The front strap of a brace's shoe closes by hook and loop. This is the loop half, on the shoe's outer side.

- It is sewn to a 2 mm leather upper that curves from the instep down the side. The strap's crown is 50 mm above the sole's top and 156 mm ahead of the ankle axis; the leather ends 168 mm ahead.
- The strap is 25 mm wide and leans 43 degrees from vertical. It reaches 53 mm down from the crown along its slope, and its last 15 mm must stay loose for the fingers.
- The upper opens along the instep's middle, and this part must not bridge it.
- The hook tape under the strap will be cut to match.
- A closed pair holds 8 N per cm2 in shear. The strap is pulled with up to 80 N.
- 100 a year.

At 8 N per cm2, 80 N needs 10 cm2 of closed tape. The strap is 25 mm wide; a tape of 20 mm stays hidden under it with 2.5 mm at each edge, so no pile shows or collects dirt. It must then be at least 50 mm long.

I start it 3 mm from the instep's middle, clear of the opening, and end it where the strap's loose 15 mm begin. Over the curve that makes just over 60 mm, or nearly 13 cm2, which holds about 100 N.

Bought sew-on tape, 1 mm thick, is cut to length and laid over the lasted upper before sewing, so it takes the curve without puckering. At the crown its front edge stays nearly 4 mm behind the end of the leather, which leaves room to stitch.

The model, in CadQuery:

```python
"""Toe loop tape. Its origin is the strap's crown: x runs back across the strap's width, z up along its slope, which leans toward the toe, and the shoe's outer side is -y.
LAST and INSTEP are measured from the sole's top under the ankle axis, x back and z up."""

import math
import cadquery as cq

LEATHER_T = 2
LAST = [(-16, -325, 54, 53, 45, 3.7), (2, -283, 53, 51, 44, 3.6), (20, -228, 52, 48, 42.5, 3.2), (38, -175, 50, 43, 41, 2.85), (56, -132, 47, 39, 38.5, 2.6),
        (74, -103, 44, 36, 36, 2.45), (92, -81, 41.5, 34, 34, 2.35), (110, -64, 39.5, 32, 32.5, 2.25), (128, -52, 38, 31, 31.5, 2.2)]
INSTEP = [(-80, 98, 48, 76), (-119, 70, 48, 71), (-156, 50, 43, 53)]  # each strap: crown x, z, lean, length down the side
PULL_TAB = 15
TAPE_W, TAPE_T, TAPE_FROM = 20, 1, 3  # hook and loop tapes, from the instep's middle


def last_point(row, turn):
    z, toe, heel, fore, hind, n = row
    c, s = math.cos(turn), math.sin(turn)
    k = (abs(c) ** n + abs(s) ** n) ** (-1 / n)
    return cq.Vector((toe + heel) / 2 + (heel - toe) / 2 * c * k, ((fore + hind) / 2 + (hind - fore) / 2 * c * k) * s * k, z)


def last(grown):
    """The shoemaker's last, with so much leather on it."""
    sections, count = [], 40
    for i, row in enumerate(LAST):
        below, above, points = LAST[max(i - 1, 0)], LAST[min(i + 1, len(LAST) - 1)], []
        for turn in (2 * math.pi * k / count for k in range(count)):
            out = (last_point(row, turn + 0.01) - last_point(row, turn - 0.01)).cross(cq.Vector(0, 0, 1)).normalized()
            rise = last_point(above, turn) - last_point(below, turn)
            points.append(last_point(row, turn) + out * (grown * math.hypot(1, rise.dot(out) / rise.z)))
        sections.append(cq.Wire.assembleEdges([cq.Edge.makeSpline(points, periodic=True, parameters=list(range(count + 1)))]))
    return cq.Solid.makeLoft(sections)


STRAP_SEAT = LEATHER_T + 0.05


def instep_place(k):
    x, z, lean, _ = INSTEP[k]
    return cq.Location((x, 0, z), (0, -lean, 0))


k = 2
seat = STRAP_SEAT

on_last = instep_place(k).inverse
result = (
    cq.Workplane("XY", origin=(0, -TAPE_FROM - 70, PULL_TAB - INSTEP[k][3]))
    .box(TAPE_W, 70, 120, centered=(True, False, False))
    .intersect(cq.Workplane(obj=last(seat + TAPE_T).moved(on_last)))
    .cut(cq.Workplane(obj=last(seat).moved(on_last)))
)
```
